This part carries the tubes in a mini centrifuge at about 6,000 rpm. Users pull it off by hand to wash it, and push it back on without looking.

Heights are measured down from the top of the drive hub, in mm.

- Six tubes: body 10.8, collar 13, length 40, up to 3 g. Each pulls outward with up to 44 N.
- Tips at a radius of at least 37.3, for 1,500 g, and inside 48, where the cover's wall is.
- Hub: blade 1.6 thick over the top 5, with a pointed edge; cone of 10 degrees a side, widening to 7.4 across at 8.5; then straight, with a ridge 8.5 across at 17.1 to 17.5; foot at 21.5.
- Fixed cover below: hole 14.5 across with a collar 17.6 across, whose top is at 4.5. Outside the collar it slopes from radius 19 at 8.5 to radius 36.5 at 25.
- Must run balanced, and stand water and ethanol.
- Yearly number: 20,000.

Balance comes first, so the part is round, with six equal holes, and is injection-moulded from a gate on its axis. The sprue is drilled off there. Glass-filled nylon is stiff under the tubes' pull and stands washing.

The dish rises at 45 degrees, and the 11 mm holes pass square through it. Each tube hangs by its collar, and its tip reaches a radius of 42.8 mm. Spinning pushes the tube further in. A ring under the skirt, notched by the holes, cradles its outer side so that it can't swing outward.

In the middle, a socket sits on the hub's cone. Two crossed slots, 1.8 mm wide, take the blade in any of four positions, and the pointed ribs between them turn it in. Two claws, 1.25 to 1.35 mm thick, snap under the ridge. They open by 0.5 mm, a strain of about 1%, and stay open by 0.08 mm, which draws the rotor onto the cone. The gaps beside them let air and water out.

The model, in build123d:

```python
"""Rotor. Here z runs upward, and the top of the drive hub lies at z = 82."""

import math
from functools import cache
from build123d import *

INSIDE_ROUND = 0.65
DRAFT, RIB_DRAFT = 1, 0.6
PLACES, TUBE_ANGLE, HOLE_R = 6, 45, 16.4
HOLE_D = 11  # tube 1.5 hole
ROTOR_WALL, FLOOR_R, FLOOR_Z = 2.5, 10.8, 83
RIM_R, RIM_Z, RIM_ROUND = 27.3, 95.5, 3.1
SKIRT_R, SKIRT_Z, SHOULDER_Z = 35.4, 83.5, 90.3
BOSS_D, BOSS_H, GATE_DIMPLE_D = 9.4, 2.2, 4.2
CRADLE_R, CRADLE_T, CRADLE_REACH = 27.5, 1.6, 14
HUB_D = 7.4
CONE_Z, CONE_ANGLE = 73.5, 10
RIDGE_D = 8.5
RIDGE_Z = 64.5
RIDGE_LEAD = 25
RIDGE_BACK = 40
SLEEVE_D, SLEEVE_BORE, SLEEVE_Z, ROOF_Z = 11.2, 8.7, 62.5, 82.4
SLOT_W, SLOT_Z, SLOT_FLARE = 1.8, 79.2, 35
GUARD_W = 5.6
CLAW_W = 4.4
CLAW_Z = 74
CLAW_ROUND = 0.5
BEAD_GRIP, BEAD_PRELOAD, BEAD_LAND = 0.5, 0.08, 0.3  # the claws open by the grip over the ridge, and stay open by the preload
UP, DOWN = (Align.CENTER, Align.CENTER, Align.MIN), (Align.CENTER, Align.CENTER, Align.MAX)
HOLE_Z = FLOOR_Z + (HOLE_R - FLOOR_R)  # the dish rises at 45 degrees


def tan(angle):
    return math.tan(math.radians(angle))


HOLE_PLACES = [Rot(0, 0, 360 / PLACES * k) * Pos(HOLE_R, 0, HOLE_Z) * Rot(0, -TUBE_ANGLE, 0) for k in range(PLACES)]


def rotor_section():
    """Half the rotor's section: its upper face from the axis to the skirt's edge, then its underside back."""
    w, slope = ROTOR_WALL, math.atan2(SHOULDER_Z - SKIRT_Z - 0.7, SKIRT_R - RIM_R)
    knee, crest = w * tan(22.5), FLOOR_R + RIM_Z - FLOOR_Z
    upper = [(0, FLOOR_Z + BOSS_H), (BOSS_D / 2 - 0.5, FLOOR_Z + BOSS_H), (BOSS_D / 2 + 0.5, FLOOR_Z), (FLOOR_R, FLOOR_Z), (crest, RIM_Z),
             (RIM_R - 0.2, RIM_Z), (RIM_R, SHOULDER_Z), (SKIRT_R, SKIRT_Z + 0.7), (SKIRT_R, SKIRT_Z)]
    lower = [(SKIRT_R - 2.7, SKIRT_Z), (RIM_R - 2.1, SKIRT_Z + (SKIRT_R - RIM_R - 0.6) * math.tan(slope)), (RIM_R - 2.3, RIM_Z - w - 0.4),
             (crest + knee - 0.4, RIM_Z - w - 0.4), (FLOOR_R + knee, FLOOR_Z - w),
             (SLEEVE_D / 2 + (FLOOR_Z - w - SLEEVE_Z) * tan(RIB_DRAFT), FLOOR_Z - w), (SLEEVE_D / 2, SLEEVE_Z), (0, SLEEVE_Z)]
    return upper, lower


def cone_r(z):
    """The radius of the seat that hub and rotor share."""
    return HUB_D / 2 - (z - CONE_Z) * tan(CONE_ANGLE)


def socket():
    """The room for the hub. Two flared slots cross in its cone, and leave four ribs whose points turn the blade in from any angle."""
    bore, flared_z = SLEEVE_BORE / 2, SLOT_Z - (SLEEVE_BORE - SLOT_W) / 2 / tan(SLOT_FLARE)
    bead, bead_z = RIDGE_D / 2 - BEAD_GRIP, RIDGE_Z - (BEAD_GRIP - BEAD_PRELOAD) / tan(RIDGE_BACK)
    with BuildPart() as room:
        with BuildSketch(Plane.XZ):
            Polygon((0, SLEEVE_Z), (bore, SLEEVE_Z), (bore - (CONE_Z - SLEEVE_Z) * tan(RIB_DRAFT), CONE_Z - 0.3),
                    (cone_r(CONE_Z + 0.3), CONE_Z + 0.3), (cone_r(ROOF_Z), ROOF_Z), (0, ROOF_Z), align=None)
        revolve(axis=Axis.Z)
        with BuildPart(mode=Mode.INTERSECT):
            for plane in (Plane.XZ, Plane.YZ):
                with BuildSketch(plane):
                    Polygon((0, 0), (bore + 1, 0), (bore, flared_z), (SLOT_W / 2, SLOT_Z), (SLOT_W / 2 - 0.04, ROOF_Z), (0, ROOF_Z), align=None)
                    mirror(about=Plane.YZ)
                extrude(amount=SLEEVE_D, both=True)
        with GridLocations(GUARD_W + SLEEVE_D, 0, 2, 1):  # beside the guards the sleeve is open
            Box(SLEEVE_D, SLEEVE_D, CLAW_Z, align=UP)
        with BuildSketch(Plane.XZ) as claws:  # their beads press under the hub's ridge, and draw the rotor onto the cone
            Polygon((bead + (bead_z - BEAD_LAND - SLEEVE_Z) * tan(RIDGE_LEAD), SLEEVE_Z), (SLEEVE_D, SLEEVE_Z), (SLEEVE_D, CLAW_Z + 1),
                    (bead, CLAW_Z + 1), (bead, CLAW_Z), (bore, CLAW_Z), (bore, bead_z + (bore - bead) / tan(RIDGE_BACK)),
                    (bead, bead_z), (bead, bead_z - BEAD_LAND), align=None)
            fillet(claws.vertices().sort_by_distance((bore, CLAW_Z))[0], CLAW_ROUND)
            mirror(about=Plane.YZ)
        extrude(amount=CLAW_W / 2, both=True, mode=Mode.SUBTRACT)
    return room.part


@cache
def make_rotor():
    upper, lower = rotor_section()
    with BuildPart() as rotor:
        with BuildSketch(Plane.XZ) as section:
            Polygon(*(upper + lower)[::-1], align=None)
            fillet(section.vertices().group_by(Axis.Y)[-1].sort_by(Axis.X)[-1], RIM_ROUND - 0.5)
            fillet(section.vertices().group_by(Axis.Y)[-1].sort_by(Axis.X)[0], RIM_ROUND - 0.5)
            corners = [Vector(p) for p in (*upper[2:4], upper[6], *lower[1:6])]
            fillet(section.vertices().filter_by(lambda v: Vector(v) in corners), INSIDE_ROUND)
            # a ring under the skirt, which the holes notch into cradles for the spinning tubes
            with Locations((CRADLE_R, SKIRT_Z)):
                Trapezoid(CRADLE_T + 0.2, 5, 90 - DRAFT, rotation=180, align=(Align.CENTER, Align.MAX))
        revolve(axis=Axis.Z)
        with Locations(*[place * Pos(Z=1.2) for place in HOLE_PLACES]):
            Cylinder(HOLE_D / 2, CRADLE_REACH + 1.2, align=DOWN, mode=Mode.SUBTRACT)
        with Locations((0, 0, FLOOR_Z + BOSS_H)):  # dimple where the sprue is drilled off
            Cone(0, GATE_DIMPLE_D / 2, GATE_DIMPLE_D / 2 / tan(59), align=DOWN, mode=Mode.SUBTRACT)
        add(socket(), mode=Mode.SUBTRACT)
    return rotor.part


result = make_rotor()
```
